- Fixed half of a hand-set height slide that carries a slot die.
- Datum: foot of the rear face, at mid-width; sizes run up and forward.
- Behind: a 60 mm wide upright with countersunk M4 holes at ±22 mm, 16 and 60 mm up; its screws reach 8 mm past its face.
- In front: the table's rear face, 13.05 mm forward. Its 60° dovetail tongue is 19.8 mm wide at the neck, 6.5 mm deep and 38 mm long, and travels between 0.8 and 63.8 mm up.
- Beside the tongue: a gib 3.5 mm wide, adjusted and locked by M3 screws 23, 35.5 and 48 mm up, 9.5 mm forward.
- Below: a spring seat, M3 holes at ±23 mm. On top: a micrometer bracket, M3 holes at ±26.5 mm. Both rows lie 6.5 mm forward and take 39 N.
- A blocked die puts 140 N, fore or aft, on its lips, up to 29 mm below the datum.
- Solvent vapour, frequent wiping.
- 150 a year.

The table must slide without play and stay put when the die is pushed. 140 N at the lips, 49 mm below the tongue's middle, tips it with 6.9 N·m. The block is therefore 65 mm high, which keeps all 38 mm of the tongue engaged over the 25 mm travel.

It is milled from 6061, 60 mm wide and 13 mm thick. The way is slotted, then undercut at 60°. It is 7 mm deep, so the tongue clears its floor and bears on the flanks, and 6 mm of metal stays behind it. One flank is set back by 3.7 mm for the gib.

- The gib's M3 threads run 14 mm through the side wall.
- The M4 holes from behind are blind and stop 1.7 mm short of the front face, where the table slides.
- The upper M3 threads stand at ±26.5 mm to pass the M4 threads with 1 mm of metal between.

Hard anodising protects the flanks from wear.

The model, in FreeCAD:

```python
"""Slide base."""

import math
import FreeCAD as App
import Part
from FreeCAD import Vector

UP = Vector(0, 0, 1)
DOWN = Vector(0, 0, -1)
LEFT = Vector(-1, 0, 0)
BACK = Vector(0, 1, 0)
PITCH = {2: 0.4, 3: 0.5, 4: 0.7, 5: 0.8, 6: 1}
THREAD_L = {2: 6.5, 3: 7, 4: 8, 5: 11, 6: 12}
SLIDE_W, SLIDE_H, SLIDE_T, SLIDE_THREAD_L = 60, 65, 13, 9.2
SLIDE_SCREWS = [(y, z) for y in (-22, 22) for z in (16, 60)]
DOVETAIL_NECK = 20
DOVETAIL_DEPTH = 7
DOVETAIL_ANGLE = 60
GIB_ROOM = 3.7
FLARE = 1 / math.tan(math.radians(DOVETAIL_ANGLE))
GIB_SCREW_X = DOVETAIL_DEPTH / 2 - SLIDE_T
GIB_SCREWS_Z = (23, 48)
LOCK_Z = sum(GIB_SCREWS_Z) / 2
GIB_SEATS_Z = (*GIB_SCREWS_Z, LOCK_Z)
SEAT_SCREWS = [(-6.5, -23), (-6.5, 23)]
YOKE_SCREWS = [(-6.5, -26.5), (-6.5, 26.5)]


def drill(shape, places, way, d, depth):
    for at in places:
        shape = shape.cut(Part.makeCylinder(d / 2, depth, at, way))
    return shape


def tap(shape, places, way, m, depth=None):
    """Blind threads, the core drilled three pitches deeper."""
    depth = depth or THREAD_L[m]
    shape = drill(shape, places, way, m - PITCH[m], depth + 3 * PITCH[m])
    return drill(shape, places, way, m, depth)


def flank(depth):
    """Half the dovetail's width, so far into the slide base."""
    return DOVETAIL_NECK / 2 + depth * FLARE


floor = DOVETAIL_DEPTH - SLIDE_T
base = Part.makeBox(SLIDE_T, SLIDE_W, SLIDE_H, Vector(-SLIDE_T, -SLIDE_W / 2, 0))
dovetail = Part.makePolygon([
    Vector(-SLIDE_T, -flank(0) - GIB_ROOM, 0),
    Vector(floor, -flank(DOVETAIL_DEPTH) - GIB_ROOM, 0),
    Vector(floor, flank(DOVETAIL_DEPTH), 0),
    Vector(-SLIDE_T, flank(0), 0),
    Vector(-SLIDE_T, -flank(0) - GIB_ROOM, 0),
])
base = base.cut(Part.Face(dovetail).extrude(Vector(0, 0, SLIDE_H)))
base = drill(base, [Vector(GIB_SCREW_X, -SLIDE_W / 2, z) for z in GIB_SEATS_Z], BACK, 3, SLIDE_W / 2)  # M3
base = tap(base, [Vector(0, y, z) for y, z in SLIDE_SCREWS], LEFT, 4, SLIDE_THREAD_L)
base = tap(base, [Vector(x, y, 0) for x, y in SEAT_SCREWS], UP, 3)
base = tap(base, [Vector(x, y, SLIDE_H) for x, y in YOKE_SCREWS], DOWN, 3)

result = base
Part.show(result)
```
